Four of these connect soft hoses to the top of a miniature oil valve. Datum: the valve's top face.

- Hose: 4 mm outside, 2.5 mm bore, pushed on from above.
- Port: M3 x 0.5, threaded 4.3 mm deep and drilled 5.1 mm, leading to a 1.5 mm passage.
- Seal: a coated steel washer, 5.2 mm outside and 3 mm bore, 0.5 mm thick when tight. It must sit central.
- Neighbours: the same fittings, as close as 6.1 mm between centres, tight at any angle.
- Oil: 20 bar, 0.5 litres a minute.
- Knock: 50 N sideways at the tip, without breaking or bending.
- Tightening torque 0.25 N·m.
- Damp and oily surroundings; 4,000 a year.

The knock decides the material. At the relief beside the thread the stud is 2.4 mm outside with a 1.5 mm bore. A 50 N push at the tip has a 9 mm lever: 450 N·mm ÷ 1.15 mm³ = about 390 MPa, and tightening adds about 150 MPa. Brass would yield. The barb is turned from 42CrMo4 hexagon bar, bought tempered to 30 HRC so that it needs no heat treatment, and nickel plated against damp.

The hexagon is 5 mm across flats and 5.77 mm over corners, so neighbours at 6.1 mm clear at any angle. The 1.5 mm bore matches the valve's passage.

Two cones of 3.4 mm stretch the 2.5 mm hose and grip it, and a 2.9 mm neck lets the hose close behind them.

The stud is 4 mm long. With the washer it reaches 3.5 mm into the port and never touches the floor. A short full-diameter collar under the hexagon centres the washer.

The part in CadQuery (millimetres):

```python
"""Hose barb. Straight fitting, M3. z = 0 is the hexagon's sealing face."""

from math import cos, radians, tan
import cadquery as cq

M3 = 3
PASSAGE_D = 1.5
HEX_AF, HEX_H, HEX_CHAMFER = 5, 2.4, 30
NECK_D, NECK_L = 2.9, 1.5
CONE_D, WAIST_D, TIP_D = 3.4, 2.7, 2.3
REAR_CONE_L, TIP_CONE_L, CONE_LAND, WAIST_L = 1.9, 2.2, 0.2, 0.5
BARB_L = NECK_L + REAR_CONE_L + TIP_CONE_L
BARB_MOUTH = 1.8
STUD_L, THREAD_CHAMFER = 4, 0.35
COLLAR_L, RELIEF_L, RELIEF_D = 0.3, 0.7, 2.4                            # the collar centres the washer
HEX_CORNERS, HEX_FACE_D = HEX_AF / cos(radians(30)), HEX_AF - 0.1
HEX_BEVEL = (HEX_CORNERS - HEX_FACE_D) / 2 * tan(radians(HEX_CHAMFER))


def turned(profile):
    """A body of revolution about z from (radius, z) corners."""
    return cq.Workplane("XZ").polyline(profile).close().revolve(360, (0, 0), (0, 1))


def barb_profile(start, neck):
    """Neck and two cones, from the shoulder at z = start to the tip."""
    rear, front = start + neck, start + neck + REAR_CONE_L
    return [(NECK_D / 2, start), (NECK_D / 2, rear), (CONE_D / 2, rear), (CONE_D / 2, rear + CONE_LAND), (WAIST_D / 2, front - WAIST_L),
            (WAIST_D / 2, front), (CONE_D / 2, front), (CONE_D / 2, front + CONE_LAND), (TIP_D / 2, front + TIP_CONE_L)]


tip = HEX_H + BARB_L
hexagon = cq.Workplane("XY").polygon(6, HEX_CORNERS).extrude(tip, both=True)
barb = (
    turned([(0, -STUD_L), (M3 / 2 - THREAD_CHAMFER, -STUD_L), (M3 / 2, THREAD_CHAMFER - STUD_L),
            (M3 / 2, -COLLAR_L - RELIEF_L), (RELIEF_D / 2, -COLLAR_L - RELIEF_L), (RELIEF_D / 2, -COLLAR_L), (M3 / 2, -COLLAR_L), (M3 / 2, 0),
            (HEX_FACE_D / 2, 0), (HEX_CORNERS / 2, HEX_BEVEL), (HEX_CORNERS / 2, HEX_H - HEX_BEVEL), (HEX_FACE_D / 2, HEX_H),
            *barb_profile(HEX_H, NECK_L), (0, tip)])
    .intersect(hexagon)
    .faces(">Z").workplane(origin=(0, 0, tip))
    .cskHole(PASSAGE_D, BARB_MOUTH, 90)
)

result = barb
```
